In the second stage of an oil-sealed vacuum pump, a rotor with two sliding vanes compresses gas to exhaust pressure. It is driven from one end and drives an oil pump from the other.

- Chamber: grey iron, 80 mm bore, 39 mm long, its centre 8.5 mm below the shaft axis. The rotor passes the top of the bore at 0.05 mm. Total end play is 0.06 mm.
- Bearings: plain 26 mm bores in the iron beyond both ends of the chamber, 0.04 mm clearance.
- Couplings: a loose disc starts 8 mm beyond each end of the chamber. Its tongue, 7.85 mm wide and 3 mm high, reaches into the rotor across the full diameter.
- Vanes: 8.05 mm thick, 38.85 mm long, 35 mm high, fitted from the side and sliding through the axis.
- Loads: 3 N m at most, 1,500 rpm, and 1.5 bar of gas pressure across the rotor and its vanes.
- Oil reaches 90 °C.
- 4,000 rotors a year.

Both ends of this rotor do the same work, a journal and a coupling slot, so I make them alike. It then fits either way round.

It is turned from C45 steel, milled, broached and ground. Steel expands much like the iron around it, which preserves the small end play up to 90 °C.

- **Body.** The diameter follows from the gap: 2 x (40 - 8.5 - 0.05) = 62.9 mm. The length is 38.94 mm, 0.03 mm short at each end.
- **Vane window.** It is 8.2 mm wide and passes right through the body, 0.3 mm beyond the chamber at both ends. The vanes therefore run against the chamber walls and not the window's ends. Milling leaves corners of about 4 mm radius where the journals close the window, and the square-ended vanes would foul them. A broach then squares these corners to a radius of 0.2 mm at most.
- **Journals.** Each is 25.96 mm in diameter and 8 mm long. Gas on the rotor and an extended vane pushes with up to 0.15 x 80 x 39 = 468 N. On the 4.7 mm of each journal that no slot cuts, that is 1.9 MPa.
- **Drive slots.** They are 8 mm wide and 3 mm deep. That leaves 8 - 3 - 0.3 = 4.7 mm of solid steel at each end to hold the halves of the body together.

The model, in FreeCAD:

```python
"""LV rotor."""

import FreeCAD as App
import Part
from FreeCAD import Vector

BORE_D = 80
ROTOR_D = 62.9
LV_L = 39
END_PLAY = 0.03
STUB_D = 26
STUB_L = 8
RUNNING = 0.04
SLOT_W = 8.2
SLOT_OVER = 0.3
DRIVE_SLOT = 8
TONGUE_H = 3


def block(w, h, z, height):
    return Part.makeBox(w, h, height, Vector(-w / 2, -h / 2, z))


STUB = STUB_D - RUNNING
LV_ROTOR = [(STUB, -STUB_L, END_PLAY), (ROTOR_D, END_PLAY, LV_L - END_PLAY), (STUB, LV_L - END_PLAY, LV_L + STUB_L)]


def rotor(steps, stage):
    """The vane slot is a window along x, which both journals bridge."""
    cylinders = [Part.makeCylinder(d / 2, z1 - z0, Vector(0, 0, z0)) for d, z0, z1 in steps]
    body = cylinders[0].multiFuse(cylinders[1:]).removeSplitter()
    return body.cut(block(BORE_D, SLOT_W, -SLOT_OVER, stage + 2 * SLOT_OVER))


result = rotor(LV_ROTOR, LV_L)
for z in (-STUB_L, LV_L + STUB_L - TONGUE_H):
    result = result.cut(block(DRIVE_SLOT, BORE_D, z, TONGUE_H))
result = result.removeSplitter()

Part.show(result)
```
